Two brackets hold a 245 g battery down on the flat floor of a robot that may be set down hard, any way up, at 10 g. The pack is 44 mm across and 21 mm high, with 3 mm foam above, below and along both long sides that should be squeezed to 2.2 mm. M3 studs stand 7.7 mm out of the floor, 34 mm either side of the pack's middle, and take lock nuts 5.5 mm across flats and 4 mm high. Along the pack, a plug begins 9.9 mm from the bracket's centre line. Each bracket carries about 12 N, and the pack must come out for replacement. Make 200 a year.

Pack and squeezed foam add up to an opening 48.4 mm wide and 25.4 mm high. A hat-shaped strip makes exactly that opening, and its feet stop on the floor. The nuts can then be driven tight without crushing the foam further.

The strip is 16 mm wide, which leaves 1.9 mm to the plug. In 1.52 mm 5052 aluminium, 12 N at mid-span gives 12 × 48.4 / 4 / 6.16 = 24 MPa, far below yield. This alloy also bends well to the 1.6 mm inside radius.

The feet reach 41 mm from the middle, so each has 5 mm of metal beyond its hole. Their 4 mm holes have 1 mm of play for the spread of four bends. Foot and nut together are 5.5 mm high, so the stud comes through the nut's locking ring. Laser cutting and four bends need no special tool, and tumbling takes off the edges.

CAD program (FreeCAD, mm):

```python
"""Battery bracket."""

import FreeCAD as App
import Part
from FreeCAD import Vector

BATTERY, PAD_T, PAD_SQUEEZE = (136, 44, 21), 3, 0.8
BRACKET_T = 1.52
BRACKET_R = 1.6
BRACKET_W = 16
BRACKET_L = 82
BRACKET_STUD_Y = 34
BRACKET_SPAN, BRACKET_H = (size + 2 * (PAD_T - PAD_SQUEEZE) for size in BATTERY[1:])


def bracket_section():
    """A hat section: two feet, two legs and the back that lies on the battery."""
    end, inner, outer = BRACKET_L / 2, BRACKET_SPAN / 2, BRACKET_SPAN / 2 + BRACKET_T
    top = BRACKET_H + BRACKET_T
    points = [
        (-end, 0), (-inner, 0), (-inner, BRACKET_H), (inner, BRACKET_H), (inner, 0), (end, 0),
        (end, BRACKET_T), (outer, BRACKET_T), (outer, top), (-outer, top), (-outer, BRACKET_T), (-end, BRACKET_T),
    ]
    points.append(points[0])
    return Part.Face(Part.makePolygon([Vector(-BRACKET_W / 2, y, z) for y, z in points]))


def bend_edges(shape, heights):
    """The edges across the bracket at these heights, without those at the tips of the feet."""
    edges = []
    for edge in shape.Edges:
        c = edge.CenterOfMass
        if abs(c.x) < 1e-4 and abs(c.y) < BRACKET_L / 2 - 1e-4 and any(abs(c.z - z) < 1e-4 for z in heights):
            edges.append(edge)
    return edges


bracket = bracket_section().extrude(Vector(BRACKET_W, 0, 0))

# Inside and outside of the four bends
bracket = bracket.makeFillet(BRACKET_R, bend_edges(bracket, (BRACKET_T, BRACKET_H)))
bracket = bracket.makeFillet(BRACKET_R + BRACKET_T, bend_edges(bracket, (0, BRACKET_H + BRACKET_T)))

for y in (-BRACKET_STUD_Y, BRACKET_STUD_Y):
    bracket = bracket.cut(Part.makeCylinder(2, BRACKET_T + 2, Vector(0, y, -1)))

result = bracket
Part.show(result)
```
